Between a robot's tool flange and the 8 mm plate bracket of a brushing head, this part gives the bracket its seat and offers a place at its side for a flat arm with a light gauge. The flange is ISO 9409-1-100-6-M8: 125 mm across, a centring recess 63 mm wide and 6 deep, six M8 threads on a 100 mm circle starting in the direction of the gauge arm, and an 8 mm dowel hole 50 mm from the centre at right angles to that. The bracket uses the same six screws and is 61 mm wide to either side of the centre, and the gauge arm has to pass beside it; the head weighs about 8 kg, dust and water are about, and 1,500 are made a year.

Nearly everything here is round, so the part is turned from 6061-T6 bar. One flat is then milled and the holes are drilled.

A spigot of 62.9 mm, 5 mm long, enters the flange's recess without touching its floor. An 8 mm reamed hole for the dowel fixes the angle. Six 9 mm holes let the M8 screws pass through bracket and adapter into the flange, so the two need no screws of their own.

The disc is 132 mm across and 14 mm thick. The flat lies 63 mm from the centre, so an arm on it passes the bracket's edge with 2 mm to spare. Two M6 threads, 28 mm apart and 10 mm deep, hold the arm. They stand to either side of the nearest M8 hole and miss it. In the middle of the 14 mm thickness they have 4 mm of metal above and below.

A 40 mm bore runs through the centre. Paint protects the outside.

CAD program (build123d, mm):

```python
"""Tool adapter."""

import math
from itertools import pairwise
from typing import NamedTuple
from build123d import *

class Holes(NamedTuple):
    """Like holes, entered from a side; spots are the two other coordinates."""
    side: str
    at: float
    spots: list
    d: float
    depth: float
    thread: float = 0  # tapped length; d is then the thread's size
    seat: tuple = ()  # spot face or counterbore above the mouth: diameter, height
    reamed: bool = False


class Bore(NamedTuple):
    """A stepped seat with a lead-in: (diameter, depth) for each step."""
    side: str
    at: float
    spots: list
    steps: list
    seat: tuple = ()  # the face round it: diameter, height


class Pocket(NamedTuple):
    side: str
    at: float
    spots: list
    size: tuple
    corner: float
    depth: float
    turn: float = 0


class Round(NamedTuple):
    """A turned shape along z: (diameter, where it ends) for each step, outside and inside."""
    start: float
    outside: list
    inside: list = ()
    lead: tuple = ()  # the cone that leads a seal's lip on: at which edge, how deep, how long


PITCH = {3: 0.5, 4: 0.7, 5: 0.8, 6: 1, 8: 1.25, 10: 1.5, 12: 1.75, 14: 2, 16: 2, 24: 3}
CLEARANCE = {3: 3.4, 4: 4.5, 5: 5.5, 6: 6.6, 8: 9, 10: 11, 12: 13.5, 16: 17.5}
HEAD = {3: 5.5, 4: 7, 5: 8.5, 6: 10, 8: 13, 10: 16, 12: 18, 16: 24}  # ISO 4762


def polar(r, angle, centre=(0, 0)):
    return centre[0] + r * math.cos(math.radians(angle)), centre[1] + r * math.sin(math.radians(angle))


def ring(d, count, first=0, step=None, centre=(0, 0)):
    return [polar(d / 2, first + k * (step or 360 / count), centre) for k in range(count)]


def grid(us, vs):
    return [(u, v) for u in us for v in vs]


def box(x0, x1, y0, y1, r=0):
    return [(x, y, r) if r else (x, y) for x, y in ((x0, y0), (x1, y0), (x1, y1), (x0, y1))]


def tapped(side, at, spots, size, length, depth=0, seat=()):
    return Holes(side, at, spots, size, depth or length + 3 * PITCH[size], length, seat)


def clear(side, at, spots, size, depth, sunk=0):
    return Holes(side, at, spots, CLEARANCE[size], depth, seat=(HEAD[size] + (2 if size > 8 else 1), sunk) if sunk else ())


LEAD_IN = 0.8
EDGE = 0.5
FLANGE_TAPS = tapped("+Z", 0, ring(100, 6), 8, 12, 12)
FLANGE_DOWEL_HOLE = Holes("+Z", 0, [(0, 50)], 8, 8, reamed=True)
ADAPTER_THICK = 14
ADAPTER_FLAT = 63
ADAPTER = Round(-5, [(63 - 0.1, 0), (132, ADAPTER_THICK)], [(40, ADAPTER_THICK)])
ADAPTER_HOLES = clear("+Z", ADAPTER_THICK, FLANGE_TAPS.spots, 8, ADAPTER_THICK)
ADAPTER_DOWEL_HOLE = Holes("+Z", ADAPTER_THICK, FLANGE_DOWEL_HOLE.spots, 8, ADAPTER_THICK, reamed=True)
ADAPTER_TAPS = tapped("+X", ADAPTER_FLAT, grid((-14, 14), (7,)), 6, 10)


def corners(points):
    """Each corner (x, y) or (x, y, radius) of a closed outline as (start, middle, end, centre) of its arc."""
    for k, corner in enumerate(points):
        p, a, b = (Vector(*q[:2]) for q in (corner, points[k - 1], points[(k + 1) % len(points)]))
        if len(corner) < 3:
            yield p, p, p, None
            continue
        u, v = (a - p).normalized(), (b - p).normalized()
        half, inward = math.acos(u.dot(v)) / 2, (u + v).normalized()
        centre = p + inward * (corner[2] / math.sin(half))
        yield p + u * (corner[2] / math.tan(half)), centre - inward * corner[2], p + v * (corner[2] / math.tan(half)), centre


def outline(points, plane=Plane.XY):
    """A sketch of straight lines and rounded corners."""
    arcs, edges = list(corners(points)), []
    for (start, middle, end, centre), following in zip(arcs, arcs[1:] + arcs[:1]):
        if centre is not None:
            edges.append(Edge.make_three_point_arc(start, middle, end))
        if (following[0] - end).length > 1e-6:
            edges.append(Edge.make_line(end, following[0]))
    face = Face(Wire(edges))
    return plane * (face if face.normal_at().Z > 0 else -face)


def spun(points, plane=Plane.XY):
    """A half section (radius, height), revolved about the plane's normal."""
    return plane * Solid.revolve(outline(points, Plane.XZ), 360, Axis.Z)


def across(side, at=0, spot=(0, 0)):
    """The work plane that looks toward side ("+X" ... "-Z"); spot gives the other two coordinates."""
    origin, normal, k = list(spot), [0, 0, 0], "XYZ".index(side[1])
    origin.insert(k, at)
    normal[k] = 1 if side[0] == "+" else -1
    return Plane(origin, x_dir=(0, 1, 0) if k == 0 else (1, 0, 0), z_dir=normal)


def prism(points, start, end, axis="Z"):
    """An outline in the two other coordinates, extruded along an axis."""
    way = across("+" + axis).z_dir
    sketch = outline(points, {"X": Plane.YZ, "Y": Plane.XZ, "Z": Plane.XY}[axis])
    return Solid.extrude(sketch.moved(Location(way * start)), way * (end - start))


def mouths(feature, lift=0):
    """Where a feature's holes begin, or what lies so far above them."""
    return [across(feature.side, feature.at, spot).offset(lift).location for spot in feature.spots]


def cutter(feature):
    """What one hole, seat or pocket takes away, below z = 0."""
    if isinstance(feature, Pocket):
        u, v = feature.size
        return prism(box(-u / 2, u / 2, -v / 2, v / 2, feature.corner), -feature.depth, 1).rotate(Axis.Z, feature.turn)
    if isinstance(feature, Bore):
        steps, lead = feature.steps, LEAD_IN
    elif 0 < feature.thread < feature.depth:
        steps, lead = [(feature.d, feature.thread), (feature.d - PITCH[feature.d], feature.depth)], 0
    else:
        steps, lead = [(feature.d, feature.depth)], 0
    r = steps[0][0] / 2
    wide, high = feature.seat or (2 * (r + lead), 0.5)
    points = [(0, high), (wide / 2, high)] + [(wide / 2, 0)] * bool(feature.seat) + [(r + lead, 0)] * bool(lead or feature.seat) + [(r, -lead)] * bool(lead)
    for (d, depth), (following, _) in pairwise([*steps, (0, 0)]):
        points += [(d / 2, -depth), (following / 2, -depth)]
    return spun(points)


def cut(*features):
    """Machines holes, seats and pockets into the part that is being built."""
    for feature in features:
        with Locations(*mouths(feature)):
            add(cutter(feature), mode=Mode.SUBTRACT)


def contour(start, steps, way=1, lead=()):
    """The (radius, z) line of turned steps, outside (way 1) or inside (-1); edges are chamfered, but not those of grooves."""
    radii, levels, points = [d / 2 for d, _ in steps], [start, *(z for _, z in steps)], []
    narrow = [0 < k < len(radii) - 1 and levels[k + 1] - levels[k] < 3.5 and way * radii[k] < min(way * radii[k - 1], way * radii[k + 1])
              for k in range(len(radii))]
    for k, r in enumerate(radii):
        for other, z, inward in ((k - 1, levels[k], 1), (k + 1, levels[k + 1], -1)):
            proud = not 0 <= other < len(radii) or way * (r - radii[other]) > 1.5 * EDGE and not narrow[other]
            broken = r and proud and levels[k + 1] - levels[k] > 2 * EDGE
            deep, long = lead[1:] if z in lead[:1] else (EDGE, EDGE)
            points += [(r - way * deep, z), (r, z + inward * long)][::inward] if broken else [(r, z)]
    return points


def half_section(shape):
    """The sketch that a turned shape is revolved from."""
    inside = contour(shape.start, shape.inside or [(0, shape.outside[-1][1])], -1)
    return outline(contour(shape.start, shape.outside, lead=shape.lead) + inside[::-1], Plane.XZ)


with BuildPart() as adapter:
    revolve(half_section(ADAPTER))
    split(bisect_by=across("-X", ADAPTER_FLAT))
    cut(ADAPTER_HOLES, ADAPTER_DOWEL_HOLE, ADAPTER_TAPS)

result = adapter.part
```
